We need the middle housing of a servo motor, 20,000 a year. It holds the stator, takes its reaction of 3.82 N m and leads about 68 W out to the front flange, running at up to about 85 °C.

Take z from its front face; it fills 52 mm between flange and rear bracket. The stator is 74.06 across and lies from z 7 to 41; epoxy will bond it as well. The flange's spigot is 72.98 across, the bracket's 73.98, both 3.3 long. The bracket's O-ring groove begins at z 50.

Four M3 bolts run the full length on an 82 mm circle, at 30° from horizontal and every quarter turn. Four M3 screw tips enter 2 mm from behind, at 60°. The body is 80 square, with 15 x 15 corners kept free for mounting screws.

On top a cable outlet's foot, 5 x 15.2, enters at z 47. Two 1.5 x 10 pins, 11 apart and 1.7 below the top, hold it from behind.

The outline is the same along all 52 mm, and the wall is thin: 1.7 mm where the corner reliefs come nearest the stator. Draft would eat into that, so I saw the frame from an extruded 6063-T6 profile and bore it.

The bore is 74 mm for the stator, a shrink fit of 0.06 mm. In front it narrows to 73 mm, and the step at z 7 stops the stator. Aluminium grows faster than iron, so the grip is gone near 94 °C; above that the epoxy must hold.

The eight M3 positions are 3.4 mm holes right through, which come with the profile and leave 2.3 mm of wall to the stator's bore.

The outlet's port is 5.2 x 15.4 mm and ends at z 49.6, just ahead of the O-ring. The pin holes are 1.55 mm across and run 10.3 mm deep from the rear face, midway in the wall, with 0.9 mm left on either side.

The part in CadQuery (millimetres):

```python
"""Frame."""

import cadquery as cq

SQUARE = 80
RELIEF = 25  # from the axis to the walls of the corner reliefs
RELIEF_R = 8
EDGE_R = 2
FLANGE_L = 12
FRAME_L = 52
TIE_R = 41  # circle of the tie bolts and the cover screws
TIE_ANGLE = 30
COVER_SCREW_ANGLE = 90 - TIE_ANGLE
M3_CLEAR = 3.4
LEAD_IN = 0.4
STATOR_SEAT_D = 74
FRONT_SEAT_D = 73
SEAM = 0.4  # chamfer on the frame's front edge
PORT_L, PORT_W, PORT_R = 5.2, 15.4, 1.5  # for the gland base's foot, ahead of the rear O-ring
PORT_AT = -2  # from the gland's axis
DOWEL_HOLE = 1.55
DOWEL_SPAN, DOWEL_BELOW, DOWEL_DEPTH = 11, 1.7, 10.3  # apart, under the frame's top, and from its rear face
STACK_AT = 19
GLAND_AT = 61


def body(length):
    """The square with four corner reliefs that all housing pieces share."""
    inner = RELIEF + 1
    return (
        cq.Workplane("XY")
        .rect(SQUARE, 2 * RELIEF)
        .extrude(length)
        .union(cq.Workplane("XY").rect(2 * RELIEF, SQUARE).extrude(length))
        .edges("|Z and (>X or <X or >Y or <Y)")
        .fillet(EDGE_R)
        .edges(cq.selectors.BoxSelector((-inner, -inner, 1), (inner, inner, length - 1)))
        .fillet(RELIEF_R)
    )


front, seat, step = FRONT_SEAT_D / 2, STATOR_SEAT_D / 2, STACK_AT - FLANGE_L
frame = body(FRAME_L).faces("<Z").edges().chamfer(SEAM)

# Bore, with a step that stops the stator
bore = (
    cq.Workplane("XZ")
    .polyline([
        (0, 0),
        (front + LEAD_IN, 0),
        (front, LEAD_IN),
        (front, step),
        (seat, step),
        (seat, FRAME_L - LEAD_IN),
        (seat + LEAD_IN, FRAME_L),
        (0, FRAME_L),
    ])
    .close()
    .revolve(360, (0, 0), (0, 1))
)
frame = frame.cut(bore)

rear = cq.Workplane("XY", origin=(0, 0, FRAME_L))
frame = (
    frame.copyWorkplane(rear)
    .polarArray(TIE_R, TIE_ANGLE, 360, 4)
    .hole(M3_CLEAR)
    .copyWorkplane(rear)
    .polarArray(TIE_R, COVER_SCREW_ANGLE, 360, 4)
    .hole(M3_CLEAR)
)

# Port for the gland base, and the holes of its pins
dowel_y = SQUARE / 2 - DOWEL_BELOW
frame = (
    frame.copyWorkplane(rear)
    .pushPoints([(-DOWEL_SPAN / 2, dowel_y), (DOWEL_SPAN / 2, dowel_y)])
    .hole(DOWEL_HOLE, DOWEL_DEPTH)
)
port = (
    cq.Workplane("XZ", origin=(0, SQUARE / 2, GLAND_AT + PORT_AT - FLANGE_L))
    .rect(PORT_W, PORT_L)
    .extrude(SQUARE / 8)
    .edges("|Y")
    .fillet(PORT_R)
)

result = frame.cut(port)
```
